Needed: 2,400 a year, eight to each pallet wrapping robot. They hold a sheet-metal guard in front of the lift chain inside the mast.

- Datum: the inner face of the mast's front wall, 3 mm steel, on which each post stands square.
- The guard's inner face lies 88.4 mm from it. The guard is 1.5 mm thick and must come off with M5 x 8 screws driven from outside.
- From the screw's axis, the chain's plates run 16.6 mm away on one side, and a moving chain clamp passes 23 mm away on the other. Keep at least 5 mm clear of both.
- Load: a knock of 200 N sideways at the guard.
- Indoors, some chain oil.

At this length a round bar is simplest: it can be welded at any angle and needs only one tapped end. I saw 19.05 mm S235 bar to 88.4 mm, which sets the guard's distance directly, and tap M5 in the free end.

The diameter leaves 7 mm to the chain and more to the clamp. It also leaves 7 mm of steel round the thread and a broad foot to weld to the 3 mm wall. A 200 N knock makes 17.7 N m at the foot; on a section of 679 mm³ that is 26 MPa.

The thread is 12 mm deep. Through the 1.5 mm guard an M5 x 8 screw reaches 6.5 mm into it, so it never bottoms.

The model, in OpenSCAD:

```openscad
// Guard post.

$fn = 96;
eps = 0.01;

// M5 thread
SIZE = 5;
PITCH = 0.8;
CORE = 4.2;

THIN = 1.52;
SHEET = 3.04;
MAST_FRONT = 88;
MAST_REAR = 236;
MAST_IN = MAST_FRONT + SHEET;
ROLLER_D = 50;
ROLLER_PLAY = 2;
RAIL_X = MAST_REAR - SHEET - ROLLER_D - ROLLER_PLAY;
GUARD_POST_D = 19.05;
GUARD_POST_H = RAIL_X - THIN - MAST_IN;

// A blind tapped hole down -Z, drilled three pitches deeper.
module tap(size, pitch, core_d, depth) {
    core = core_d / 2;
    floor_z = depth + 3 * pitch;
    rotate_extrude()
        polygon([
            [0, eps],
            [size / 2, eps],
            [size / 2, -depth],
            [core, -depth],
            [core, -floor_z],
            [0, -floor_z - core / tan(59)]
        ]);
}

module post() {
    difference() {
        cylinder(d = GUARD_POST_D, h = GUARD_POST_H);
        translate([0, 0, GUARD_POST_H])
            tap(SIZE, PITCH, CORE, 12);
    }
}

post();
```
